Design the frame of a small two-track robot; 400 a year, indoors. In mm, x runs back from the deck's front edge, y from the centre line, z from the floor.

Each side, as (x, z):
- M3 wheel axles seat at y 67: (-8.6, 21.5), sliding 4 forward and 0.5 back; (62.5, 21.5); (110, 21.5).
- Gearmotor inside, 33 across, 52.5 long: 8 boss at (27.5, 54.2); three M3 screws on a 27 circle about (28.3, 63.7), at 85°, 205° and 325° from rearward, turning up.
- M3 screws: front plate (4.7, 57.6), (9.2, 70.1); rear bracket (117.2, 69), (124.2, 69).

On the centre line hang a 40 x 20 servo at x 46.5 (screws 48 x 10) and a micro servo at x 97 (screws 28 apart).

The deck, below z 95, carries 40 N, boards and a strapped battery. A stalled track and the floor together load an end axle with 50 N, 24.5 outboard. Stay 10 off the floor.

Every position here depends on the two sides staying square to each other, so I fold deck and sides from one laser-cut blank of 5052-H32, which bends well at a radius of one thickness. The sheet is 2.5 mm: the motors then end 12 mm from the centre line, just clear of the 20 mm servo.

The deck's top is at 85 mm. On the centre line the servo openings leave 35 mm of metal; 40 N in mid-span gives about 35 MPa.

The sides are trusses with two windows each. The arm to the rear axle would twist under the track's pull, so a flange is turned in along its lower edge, its underside 12.5 mm off the floor. The middle and rear axles' holes end 2.4 mm above that bend and are drilled after bending. So are each motor's top screw hole and the 6 mm hole in front of it, which end 1.2 and 1 mm below the deck's bend.

The front axle gets a slot. Slots along the deck's bends leave less metal to fold, and straps pass through slots in the deck.

The model, in build123d:

```python
"""Body."""

import math
from build123d import *

CLEAR_M3 = 3.4
AXLE_Z = 21.5
AXLES = {"front": (-8.6, AXLE_Z), "middle": (62.5, AXLE_Z), "rear": (110, AXLE_Z)}  # the end wheels stand half a link out of step
TENSION_TRAVEL = (-4, 0.5)  # the front axle's slot; its rear end stops the axle before the track is slack enough to jump
AXLE_HOLE_D = 3.2
SPROCKET_AT = (27.5, 54.2)
SHEET = 2.5
BEND_R = 2.5  # one thickness
DECK_Z, DECK_L, BODY_HALF = 85, 127, 67
BEND_Y, BEND_Z = BODY_HALF - SHEET - BEND_R, DECK_Z - SHEET - BEND_R
WALL_IN = BODY_HALF - SHEET
BEND_FRONT, WALL_REAR = 10, 125
CORNER_R = 1.5
NOSE_HALF = 51.5
FRONT_NOTCH, REAR_NOTCH = (4.5, 14), (5, 11)  # depth, width
SERVO = (46.5, 41, 21)  # standard 40 x 20 servo: x, length, width
SERVO_HOLES, SERVO_HOLE_D = (48, 10), 3
MICRO_SERVO = (97, 23.5, 13.5)  # 9 g micro servo, screws 28 apart
SERVO_NOTCH_W, SERVO_NOTCH_L, MICRO_NOTCH_L = 3, 50.5, 32
DECK_HOLES = [  # x, y, diameter; mirrored about the centre line
    (3, 12.2, 3.4), (3, 19.2, 3.4), (18, 15.5, 3.6), (31.5, 20.5, 3.4), (56, 20.5, 3.4),
    (61.5, 43.5, 4), (77.5, 43.5, 4), (69.5, 25.2, 3.4), (85.5, 25.2, 3.4),
    (121, 28.5, 5), (121, 45.5, 5), (123, 10, 3.4)]
DECK_SLOTS = [  # x, y, length, width, angle
    (5.7, 37.3, 25.5, 3.5, 90), (57, 31, 12, 3.2, 0), (77.5, 28.3, 8.5, 3.3, 90),
    (98.7, 38, 9, 4.2, 0), (98.7, 46, 9, 4.2, 0), (110, 22, 11, 3.5, 90)]
DECK_WINDOWS = [(41, 22, 8.2, 12), (96, 22, 8.2, 12)]  # x, y, length, width
CABLE_WINDOW = [(24.5, 36.3), (45.5, 36.3), (45.5, 46.7), (29, 46.7), (24.5, 41.5)]
BEND_SLOTS = [(38.7, 84.7, 58.7), (104.4, 110.4, 56.5), (118, DECK_L + 3, 59)]  # from x, to x, inner y
BEND_SLOT_ANGLE = 65  # how far round the bend the slots reach
WALL_BOTTOM = 17.5
WALL_FRONT = [(BEND_FRONT, BEND_Z), (0.7, 55.5), (5.5, 43.7), (-16.5, 25.7), (-16.5, WALL_BOTTOM)]
FLANGE_X, FLANGE_W = (54, 118), 7.5  # turned in under the rear arm, it keeps the rear wheel square against the track's pull
WALL_ARM = [(FLANGE_X[1], WALL_BOTTOM), (FLANGE_X[1], 31), (68, 52.2)]  # the arm behind the track
WALL_LUG = [(113.2, 64), (128.5, 64), (128.5, 70.5)]  # behind the bracket
WALL_TAIL = [(103.7, 73.3), (113.2, 73.3), *WALL_LUG, (DECK_L, 74), (WALL_REAR, BEND_Z)]
REAR_WINDOW = [(94.7, 77.4), (67.5, 77.4), (63.5, 74), (55, 52.7), (94.7, 75)]
FRONT_WINDOW = [(9, 27.5), (48, 27.5), (36, 39), (23, 39)]
WINDOW_R = 1
WALL_HOLE = (16.6, 76, 6)  # x, z, diameter
WALL_SLOTS = [(51, 75.7, 12, 3.5), (118.5, 75.8, 7.5, 3.2)]
PLATE_LEAN = 20
PLATE_AT = (-1.2, 64)
TAB_HOLE_DEPTH, TAB_HOLES_V = 7.7, (9.3, -4)
BRACKET_AT, BRACKET_SCREW_GAP = (117.2, 69), 7
SHAFT_OFFSET = 9.5
MOTOR_LEAN = 5
MOTOR_AT = (SPROCKET_AT[0] + SHAFT_OFFSET * math.sin(math.radians(MOTOR_LEAN)), SPROCKET_AT[1] + SHAFT_OFFSET * math.cos(math.radians(MOTOR_LEAN)))
MOTOR_PCD = 27
BOSS_HOLE_D = 8.4


def polar(radius, angle, centre=(0, 0)):
    return centre[0] + radius * math.cos(math.radians(angle)), centre[1] + radius * math.sin(math.radians(angle))


def corners(sketch, points):
    return [v for v in sketch.vertices() if any(math.dist((v.X, v.Y), p) < 1e-3 for p in points)]


def outline(points, radius=0, sharp=()):
    """A face through the points, its corners rounded but for the sharp ones."""
    turning = sum(a[0] * b[1] - a[1] * b[0] for a, b in zip(points, points[1:] + points[:1]))
    with BuildSketch(mode=Mode.PRIVATE) as face:
        Polygon(*(points if turning > 0 else points[::-1]), align=None)
        if radius:
            fillet(corners(face, [p for p in points if p not in sharp]), radius)
    return face.sketch


def on_plate(v, depth):
    """The (x, z) of a point up the front plate's slope and behind its face."""
    return polar(depth, -PLATE_LEAN, polar(v, 90 - PLATE_LEAN, PLATE_AT))


PLATE_SCREWS = [on_plate(v, TAB_HOLE_DEPTH) for v in TAB_HOLES_V]
BRACKET_SCREWS = [(BRACKET_AT[0] + k * BRACKET_SCREW_GAP, BRACKET_AT[1]) for k in range(2)]
MOTOR_SCREWS = [polar(MOTOR_PCD / 2, 90 - MOTOR_LEAN + 120 * k, MOTOR_AT) for k in range(3)]


def deck_sketch():
    """The flat deck between the two bends."""
    bend_ends = [(BEND_FRONT, BEND_Y), (DECK_L, BEND_Y)]
    half = [(FRONT_NOTCH[0], FRONT_NOTCH[1] / 2), (0, FRONT_NOTCH[1] / 2), (0, NOSE_HALF), *bend_ends,
            (DECK_L, REAR_NOTCH[1] / 2), (DECK_L - REAR_NOTCH[0], REAR_NOTCH[1] / 2)]
    edge = [*half, *((x, -y) for x, y in reversed(half))]
    plate = outline(edge, CORNER_R, sharp=[(x, s * y) for x, y in bend_ends for s in (1, -1)])
    cable_window = outline(CABLE_WINDOW, CORNER_R)
    with BuildSketch(mode=Mode.PRIVATE) as one_side:
        add(cable_window)
        for x, y, d in DECK_HOLES:
            with Locations((x, y)):
                Circle(d / 2)
        for x, y, length, width, angle in DECK_SLOTS:
            with Locations((x, y)):
                SlotOverall(length, width, rotation=angle)
        for x, y, length, width in DECK_WINDOWS:
            with Locations((x, y)):
                RectangleRounded(length, width, CORNER_R)
        for x0, x1, y in BEND_SLOTS:
            with Locations((x0, y)):
                RectangleRounded(x1 - x0, BODY_HALF, CORNER_R, align=Align.MIN)
        mirror(about=Plane.XZ)
    with BuildSketch(mode=Mode.PRIVATE) as deck:
        add(plate)
        add(one_side.sketch, mode=Mode.SUBTRACT)
        for (x, length, width), notches in ((SERVO, SERVO_NOTCH_L), (MICRO_SERVO, MICRO_NOTCH_L)):
            with Locations((x, 0)):
                RectangleRounded(length, width, WINDOW_R, mode=Mode.SUBTRACT)
                SlotOverall(notches, SERVO_NOTCH_W, mode=Mode.SUBTRACT)
        with Locations((SERVO[0], 0)), GridLocations(*SERVO_HOLES, 2, 2):
            Circle(SERVO_HOLE_D / 2, mode=Mode.SUBTRACT)
    return deck.sketch


def wall_sketch():
    """A truss side below its bend, in (x, z)."""
    wall = outline(WALL_FRONT + WALL_ARM + WALL_TAIL, CORNER_R, sharp=[WALL_FRONT[0], WALL_ARM[0], WALL_TAIL[-1]])
    windows = [outline(points, WINDOW_R) for points in (REAR_WINDOW, FRONT_WINDOW)]
    with BuildSketch(mode=Mode.PRIVATE) as side:
        add(wall)
        add(windows, mode=Mode.SUBTRACT)
        with Locations(*PLATE_SCREWS, *BRACKET_SCREWS, *MOTOR_SCREWS):
            Circle(CLEAR_M3 / 2, mode=Mode.SUBTRACT)
        with Locations(AXLES["middle"], AXLES["rear"]):
            Circle(AXLE_HOLE_D / 2, mode=Mode.SUBTRACT)
        with Locations((AXLES["front"][0] + sum(TENSION_TRAVEL) / 2, AXLE_Z)):
            SlotCenterToCenter(TENSION_TRAVEL[1] - TENSION_TRAVEL[0], AXLE_HOLE_D, mode=Mode.SUBTRACT)
        with Locations(SPROCKET_AT):
            Circle(BOSS_HOLE_D / 2, mode=Mode.SUBTRACT)
        with Locations(WALL_HOLE[:2]):
            Circle(WALL_HOLE[2] / 2, mode=Mode.SUBTRACT)
        for x, z, length, width in WALL_SLOTS:
            with Locations((x, z)):
                RectangleRounded(length, width, WINDOW_R, mode=Mode.SUBTRACT)
    return side.sketch


deck, wall = deck_sketch(), wall_sketch()
bend_axis = Axis((0, BEND_Y, BEND_Z), (-1, 0, 0))
with BuildPart() as body:
    # One bend, less its slots
    with BuildSketch(Plane.XZ.offset(-BEND_Y)):
        with Locations((BEND_FRONT, DECK_Z - SHEET)):
            Rectangle(WALL_REAR - BEND_FRONT, SHEET, align=Align.MIN)
    revolve(axis=bend_axis, revolution_arc=90)
    with BuildSketch(Plane.XZ.offset(-BEND_Y)):
        for x0, x1, _ in BEND_SLOTS:
            with Locations((x0, BEND_Z + BEND_R / 2)):
                Rectangle(x1 - x0, 2 * SHEET, align=Align.MIN)
    revolve(axis=bend_axis, revolution_arc=BEND_SLOT_ANGLE, mode=Mode.SUBTRACT)
    slot_corner = polar(BEND_R + SHEET / 2, 90 - BEND_SLOT_ANGLE, (BEND_Y, BEND_Z))
    fillet([e for e in body.edges() if math.dist(tuple(e.center())[1:], slot_corner) < 1e-3 and e.center().X < WALL_REAR - 1], CORNER_R)
    # Its truss side
    with BuildSketch(Plane.XZ.offset(-BODY_HALF)):
        add(wall)
    extrude(amount=SHEET)
    # The flange under the rear arm, and the other hand
    with BuildSketch(Plane.XY.offset(WALL_BOTTOM)):
        with Locations((FLANGE_X[0], WALL_IN)):
            Rectangle(FLANGE_X[1] - FLANGE_X[0], SHEET, align=Align.MIN)
    revolve(axis=Axis((0, BEND_Y, WALL_BOTTOM), (-1, 0, 0)), revolution_arc=90)
    with Locations((FLANGE_X[0], BEND_Y, WALL_BOTTOM - BEND_R)):
        Box(FLANGE_X[1] - FLANGE_X[0], FLANGE_W, SHEET, align=(Align.MIN, Align.MAX, Align.MAX))
    fillet(body.edges().filter_by(Axis.Z).group_by(Axis.Y)[0], CORNER_R)
    mirror(about=Plane.XZ)
    # Deck
    with BuildSketch(Plane.XY.offset(DECK_Z - SHEET)):
        add(deck)
    extrude(amount=SHEET)

result = body.part
```
